- Stiffens an operator's shelf that hangs sideways from a single arm. Three ribs stand under it, 350 mm apart; 36 are needed a year.
- Datum: the arm's side face at the height of the shelf's top; x points away from the arm, z up.
- Arm: stainless tube 40 mm square with 3 mm corners, from z = 0 down to −40.
- Shelf: 2 mm stainless sheet from x = 0 to 305, with a 25 mm lip folded down all round and inside bends of 2 mm. The lip at x = 0 lies against the arm and is fixed to it.
- Worst load: someone leans on the shelf with 250 N at x = 265, right over one rib.
- The outer edge should look clean, with nothing below its lip.
- Clean room, wiped down.

The shelf's lip stands between the rib and the arm, so a rib that ended inside the lip would hang on 2 mm sheet. This one reaches under the lip, with 0.5 mm to spare, and is welded to the arm itself as well as to the shelf.

It is a flat profile of 6 mm stainless steel 304, cut by laser and welded to parts of the same metal. Its foot ends at z = −36, on the flat of the arm above the rounded corner.

Beside the lip the rib is 31 mm deep. Without the shelf's help it bears 250 N × 263 mm / (6 × 31² / 6 mm³) = 68 MPa there. Only 10.5 mm pass under the lip. They press on the arm, while the shelf's own joint above takes the pull.

Bending fades toward the outer edge, so the rib tapers to z = −16 and disappears behind the lip. Its upper corners are cut off by 3 mm to clear the shelf's bends.

Lengthwise the rib has 1 mm of play: from x = 2 to 302 it measures 300 mm, and the room between the two lips is 301 mm. A shelf folded 0.5 mm narrow would not take a rib of the full 301 mm without a bulge in the outer edge; this one still has 0.5 mm to spare there.

The part in CadQuery (millimetres):

```python
"""Shelf rib."""

import cadquery as cq

SHEET = 2
SHELF_X = (45, 350)
SHELF_LIP = 25
SHELF_RIB_T = 6
SHELF_RIB_ROOT = 36


def make_shelf_rib():
    """Lies under the shelf, and reaches round its fold to the arm.

    Drawn flat: y is the brief's z (up), and z runs along the arm from the middle of the rib's thickness.
    """
    # The tip ends 1 short of the outer lip, for a shelf that is folded narrow
    tip, step = SHELF_X[1] - SHELF_X[0] - SHEET - 1, -SHELF_LIP - 0.5
    return (
        cq.Workplane("XY")
        .polyline([
            (0, -SHELF_RIB_ROOT),
            (60, -SHELF_RIB_ROOT),
            (tip, -16),
            (tip, -SHEET - 3),
            (tip - 3, -SHEET),
            (SHEET + 3, -SHEET),
            (SHEET, -SHEET - 3),
            (SHEET, step),
            (0, step),
        ])
        .close()
        .extrude(SHELF_RIB_T / 2, both=True)
    )


result = make_shelf_rib()
```
